A thermal camera sits in a flat housing on three posts above a robot's head. Design the housing's underside, which carries the camera and joins the housing to the posts.

Datum: the head's vertical axis and the posts' top plane; −y is the front.

- Posts: 12 mm round, at (±92, −30) and (0, 114), M4 thread in the end. Spanner flats on their upper 8 mm should be hidden.
- A key reaches the post screws from above.
- Upper shell: its underside is a sphere of radius 620 centred at (0, 30, −596). Its outline is a triangle with corners of radius 32 about (±106, −38) and 45 about (0, 115).
- The shell takes 2.9 mm tapping screws from below, at (±62, −42, 8.5) and (±36, 96, 11.5).
- Camera bracket: foot at z 24, two 2.9 mm screws at (±10, 26). Camera 190 g.
- The camera's 3 mm cable comes down at (18, 114); its plug needs an 11 mm hole.
- A 50 N sideways knock. 1,000 a year.

The tray is a shallow dish that follows the shell's curve, 11 mm deep, with sides that slope in toward the bottom. Injection-moulded ABS with a 2.4 mm wall gives the curved floor, sockets and bosses in one piece.

Each post enters a socket that reaches 13 mm below the post's top and so covers the 8 mm flats. The socket is 13.2 mm across at its floor and wider at its mouth, so all three posts find their way in together. The floor is 2.5 mm thick and is clamped on the post's end by a screw in a 12 mm recess above. The knock puts about 17 N sideways on each post.

Four pads, 7 mm across and 4 mm high, meet the shell's bosses and have 3.2 mm holes. Two cored bosses rise from the dish to the bracket's foot, with 2.3 mm pilots. The cable hole lies beside the rear socket.

The model, in OpenSCAD:

```openscad
// Hat tray. z counts from the floor; the posts' top plane is at 1246.

$fn = 96;
eps = 0.01;

COVER = 2.4;
DRAFT = 1;
INSERT_L = 6;
TWIST_BORE = 11;
HAT_Y = 30;
HAT_Z = 1270;
HAT_CURVE = 620;
HAT_TRAY = 11;
HAT_CORNERS = [[-106, -38, 32], [106, -38, 32], [0, 115, 45]];  // x, y, radius
HAT_POSTS = [[-92, -30], [92, -30], [0, 114]];
HAT_POST_D = 12;
HAT_POST_TOP = 1246;
HAT_SCREWS = [for (p = [[62, -42, 1250.5], [36, 96, 1253.5]], side = [-1, 1]) [side * p[0], p[1], p[2]]];
HAT_PAD = 4;
THERMAL_Y = [-9, 40];
THERMAL_FOOT = 1270;
THERMAL_SCREW_X = 10;
HAT_LEAD = [18, 114];
WELL_HOLE = 5;  // for an M4 screw
BOSS_PILOT = 2.3;  // for a 2.9 screw
BOSS_OUTSIDE = 6;

// A round along z, d across at its start, that widens by its draft.
module rod(d, start, end, draft = 0) {
    translate([0, 0, start])
        cylinder(h = end - start, r1 = d / 2, r2 = d / 2 + (end - start) * tan(draft));
}

// Cored boss for a thread-forming screw.
module boss() {
    difference() {
        rod(BOSS_OUTSIDE, 0, 64, 0.6);
        rotate_extrude()
            polygon([
                [0, -1],
                [BOSS_PILOT / 2, -1],
                [BOSS_PILOT / 2, INSERT_L],
                [BOSS_PILOT / 2 - 60 * tan(0.6), INSERT_L + 60],
                [0, INSERT_L + 60]
            ]);
    }
}

// The brim's rounded triangle between two levels, each given as height and inset.
module brim_prism(low, high) {
    hull()
        for (c = HAT_CORNERS)
            translate([c[0], c[1], low[0]])
                cylinder(h = high[0] - low[0], r1 = c[2] - low[1], r2 = c[2] - high[1]);
}

// What lies under the brim's curve.
module hat_sphere(above) {
    r = HAT_CURVE + above;
    translate([0, HAT_Y, HAT_Z - HAT_CURVE])
        rotate_extrude()
            polygon(concat(
                [[0, r - 120], [r * cos(70), r - 120]],
                [for (i = [0:40]) [r * cos(70 + i / 2), r * sin(70 + i / 2)]]
            ));
}

// The black underside: a dish whose side slopes in.
module tray_body(inset) {
    difference() {
        brim_prism([HAT_Z - 45, inset + 9], [HAT_Z + 10, inset - 2.5]);
        hat_sphere(inset - HAT_TRAY);
    }
}

module hat_socket() {
    rotate_extrude()
        polygon([
            [0, -20],
            [HAT_POST_D / 2 + 0.85, -20],
            [HAT_POST_D / 2 + 0.6, 0],
            [WELL_HOLE / 2, 0],
            [WELL_HOLE / 2, 2.6],
            [0, 2.6]
        ]);
}

module hat_tray() {
    difference() {
        union() {
            difference() {
                intersection() {
                    tray_body(0);
                    hat_sphere(-0.1);
                }
                tray_body(COVER);
            }
            intersection() {
                for (p = HAT_POSTS)
                    translate([p[0], p[1], HAT_POST_TOP]) rod(17, -13, 20, DRAFT);
                hat_sphere(1 - HAT_TRAY);
            }
            for (p = HAT_SCREWS)
                translate(p) rod(7, 0, HAT_PAD);
            intersection() {
                for (x = [-THERMAL_SCREW_X, THERMAL_SCREW_X])
                    translate([x, THERMAL_Y[1] - 14, THERMAL_FOOT]) rotate([180, 0, 0]) boss();
                tray_body(1);
            }
        }
        for (p = HAT_POSTS)
            translate([p[0], p[1], HAT_POST_TOP]) {
                rod(12, 2.5, 25, DRAFT);
                hat_socket();
            }
        for (p = HAT_SCREWS)
            translate(p) rod(3.2, -eps, HAT_PAD + eps);
        translate([HAT_LEAD[0], HAT_LEAD[1], HAT_Z - 8]) rod(TWIST_BORE, -20, 0);
    }
}

hat_tray();
```
